We need the stator core for a two-phase stepper motor with a 1.8° step and 2.6 N·m of holding torque. It also forms the middle of the motor's outside.

What surrounds it:
- Rotor: 33.86 mm h5, 50 teeth, each about a third of the pitch wide.
- Eight coils at 45°, alternately phase A and B, 16 turns of 0.75 mm wire each, on insulation about 1 mm thick. The winding needle enters from the bore and needs 1.5 mm.
- End caps 65 mm apart, centred by 33.99 mm js6 spigots, 1.5 mm long, in the bore.
- Four M3 tie screws running through at x 15.9, y 24.8 mm (z rearward), repeated every 90°.
- Mounting bolts with 7 mm heads, which pass along the outside on a 47.14 mm square.

The outside may be 57 mm square. Air gap with the rotor centred: 0.05 to 0.10 mm. Our dies need webs of at least 1.5 sheets. Yearly need: 50,000.

Alternating flux calls for thin sheets, so the core is stamped from 0.35 mm M270-35A, about 180 coated sheets, and interlocked. One section runs the full 65 mm, so one die serves.

Eight poles at 45° stand 6.25 rotor teeth apart, which gives the quarter-tooth step. Each pole has six teeth at 7.2°. Seven would span about 45.5° and close the slot mouths. Tooth tips are about 0.7 mm wide, above the 0.53 mm that the dies need.

Poles are 6 mm wide. The steel behind the slots is at least 3.2 mm at the flats, enough for half a pole's flux each way. Slot mouths of 2 mm pass the needle.

The bore is honed to 34 mm H5, because it sets the 0.07 mm gap and centres both caps. Corner flutes of 4.5 mm radius leave room for the bolt heads, and 3.4 mm holes beside them take the tie screws. Paint protects the outside; the bore gets only a thin rust preventive.

The model, in CadQuery:

```python
"""Stator."""

from math import cos, radians, sin, tan
import cadquery as cq

FRAME = 56.4
HALF = FRAME / 2
FLUTE, FLUTE_R, FLUTE_EDGE_R = 19, 4.5, 2.5
STACK_L = 65
TIE_SIDE = 15.9
SCREW_OUT = 24.8
TIE_HOLES = [
    (TIE_SIDE, SCREW_OUT),
    (-SCREW_OUT, TIE_SIDE),
    (-TIE_SIDE, -SCREW_OUT),
    (SCREW_OUT, -TIE_SIDE),
]
M3_CLEAR = 3.4
NOTCH_FLARE = 12
BORE_D = 34
POLES, POLE_W, SHOE, YOKE, SLOT_MOUTH = 8, 6, 19, 25, 2
POLE_TEETH, ROTOR_TEETH = 6, 50
TOOTH_PITCH = 360 / ROTOR_TEETH
GROOVE_R, GROOVE_DEPTH = 0.65, 0.9  # leaves teeth a third of the pitch wide, on stator and rotor


def outline():
    """The square with fluted corners that end caps and stator share."""
    corner = FLUTE + 0.5
    return (
        cq.Workplane()
        .rect(2 * HALF, 2 * FLUTE)
        .extrude(STACK_L)
        .union(cq.Workplane().rect(2 * FLUTE, 2 * HALF).extrude(STACK_L))
        .edges("|Z and (<X or >X or <Y or >Y)")
        .fillet(FLUTE_EDGE_R)
        .edges("|Z")
        .edges(cq.selectors.BoxSelector((-corner, -corner, 0), (corner, corner, STACK_L)))
        .fillet(FLUTE_R)
    )


def notch(radius, length):
    """A flared notch, open toward +X, whose round bottom touches the origin."""
    flare = radians(NOTCH_FLARE)
    apex = radius - radius / sin(flare)
    spread = (length - apex) * tan(flare)
    x, y = radius - radius * sin(flare), radius * cos(flare)
    return (
        cq.Workplane()
        .moveTo(length, spread)
        .lineTo(x, y)
        .threePointArc((0, 0), (x, -y))
        .lineTo(length, -spread)
        .close()
        .extrude(STACK_L)
    )


def octagon(apothem):
    """A prism with flats square to the poles."""
    radius = apothem / cos(radians(180 / POLES))
    angles = [radians((2 * i + 1) * 180 / POLES) for i in range(POLES)]
    points = [(radius * cos(a), radius * sin(a)) for a in angles]
    return cq.Workplane().polyline(points).close().extrude(STACK_L)


def slots():
    """The eight winding slots."""
    poles = cq.Workplane().polarArray(YOKE, 0, 360, POLES).rect(YOKE, POLE_W).extrude(STACK_L)
    return octagon(YOKE).cut(octagon(SHOE)).cut(poles)


mouths = (
    cq.Workplane()
    .polarArray(SHOE, 180 / POLES, 360, POLES)
    .rect(YOKE - SHOE, SLOT_MOUTH)
    .extrude(STACK_L)
)

stator = (
    outline()
    .faces(">Z")
    .workplane(origin=(0, 0, 0))
    .hole(BORE_D)
    .pushPoints(TIE_HOLES)
    .hole(M3_CLEAR)
    .cut(slots())
    .cut(mouths)
)

span = (POLE_TEETH - 2) * TOOTH_PITCH
groove = notch(GROOVE_R, 2 * GROOVE_DEPTH).rotate((0, 0, 0), (0, 0, 1), 180).val()
for i in range(POLE_TEETH - 1):
    grooves = (
        cq.Workplane()
        .polarArray(BORE_D / 2 + GROOVE_DEPTH, i * TOOTH_PITCH - span / 2, 360, POLES)
        .eachpoint(lambda loc: groove.moved(loc))
    )
    stator = stator.cut(grooves)

result = stator
```
